Design the carrier for a heater's resistance wire. The wire reaches about 330 °C at mains voltage, between earthed aluminium walls.

Datum: the card's middle line and the heat sink's foot; y sideways, z up, in mm. The slot is 56.4 wide and 160 long, with bosses at both edges that end at the foot. Two 0.5 insulating covers, 56 wide, and the wire leave 1.0 for the card.

The wire is 0.25 thick: 73 turns at 1.9 pitch, from z 8 up, between y −22.75 and 16.25. No turn may wander. Its ends are spot welded to 2.5 wide strips, which cross at y −18, z 1.5 and y 18, z 154; the electrode needs access from behind. One strip runs up at y 22.25.

Rivets of 2.5 join the stack at y ±18.5, z −8. An arm of the frame below passes under the card at y 2 to 4, with its top at z −4.5. The card must set its own depth in the slot.

Mica insulates at this heat and cuts cleanly in a hardened punch and die, so the card is a flat 1 mm sheet with all its features cut straight through. A steel-rule die won't do: its rule can't be bent to the notches' 0.6 mm roots and the 0.7 mm teeth between them.

Each edge has 73 notches, 1.2 mm deep with a 0.6 mm flat root, one for each crossing of the wire. That keeps the turns 1.9 mm apart. Along the winding the card is only 41.4 mm wide, and the long strip runs outside it. At both ends it has the full 56 mm and so centres itself in the slot.

Two eyes, 12 × 4 mm, anchor the wire's ends and let the welding electrode reach the laps from behind. At least 4 mm of mica stays between each eye and the card's end.

Below the foot, two legs reach down to z −12.5 and carry the rivets in 3.1 mm holes, which keep the brittle edges off the shanks. Between the legs the card ends at z −4.5, on the frame's arm. One leg has an ear that stands out 4 mm. It meets the boss's end at z 0 and sets the depth.

The model, in build123d:

```python
"""Mica card, drawn flat: X is the brief's y, Y is the brief's z, and the thickness runs from Z 0 to 1."""

from build123d import *

CUT = Mode.SUBTRACT
SINK_H = 160
MICA_W = 56
CARD_T = 1
TURNS = 73
WIND_PITCH = 1.9
COIL_W, COIL_Y, COIL_Z, NOTCH_D = 39, -3.25, 8, 1.2  # across the notches' roots
LEG, LEG_Y, SKIRT, EAR, RIVET_AT = 12.5, 13.5, 4.5, 4, (18.5, -8)
EYE_L = 12
EYE_W = 4
EYE_Y = 18
EYE_Z = (1.5, 154)
RIVET_HOLE = 3.1


def span(u0, u1, v0, v1, mode=Mode.ADD):
    """A rectangle from u0 to u1 and v0 to v1 in the open sketch."""
    with Locations(((u0 + u1) / 2, (v0 + v1) / 2)):
        Rectangle(abs(u1 - u0), abs(v1 - v0), mode=mode)


def outline(*points, mode=Mode.ADD):
    """A polygon in the open sketch, whichever way round its points run."""
    turn = sum(a[0] * b[1] - a[1] * b[0] for a, b in zip(points, points[1:] + points[:1]))
    Polygon(*(points if turn > 0 else points[::-1]), align=None, mode=mode)


def mica_blank():
    """The outline that card and covers share, on two legs for the rivets."""
    with BuildSketch() as blank:
        span(-MICA_W / 2, MICA_W / 2, -LEG, SINK_H)
        span(-LEG_Y, LEG_Y, -LEG, -SKIRT, CUT)
        fillet(blank.vertices(), 1)
        with Locations(RIVET_AT, (-RIVET_AT[0], RIVET_AT[1])):
            Circle(RIVET_HOLE / 2, mode=CUT)
    return blank.sketch


def notches():
    """Where the wire crosses the card's edges, right and left in turn."""
    return [(COIL_Y + (-1) ** k * COIL_W / 2, COIL_Z + k * WIND_PITCH / 2) for k in range(2 * TURNS)]


with BuildPart() as card:
    with BuildSketch():
        add(mica_blank())
        span(MICA_W / 2 - EAR, MICA_W / 2 + EAR, -LEG, 0)  # ear that stops at the heat sink's foot
        for side, roots in ((1, notches()[::2]), (-1, notches()[1::2])):
            teeth = [(y + side * out, z + up) for y, z in roots for out, up in ((NOTCH_D, -0.6), (0, -0.3), (0, 0.3), (NOTCH_D, 0.6))]
            outline((side * MICA_W / 2, teeth[0][1]), *teeth, (side * MICA_W / 2, teeth[-1][1]), mode=CUT)
        with Locations((-EYE_Y, EYE_Z[0]), (EYE_Y, EYE_Z[1])):  # eyes that anchor the wire's ends, and let the electrode in
            SlotOverall(EYE_L, EYE_W, mode=CUT)
    extrude(amount=CARD_T)

result = card.part
```
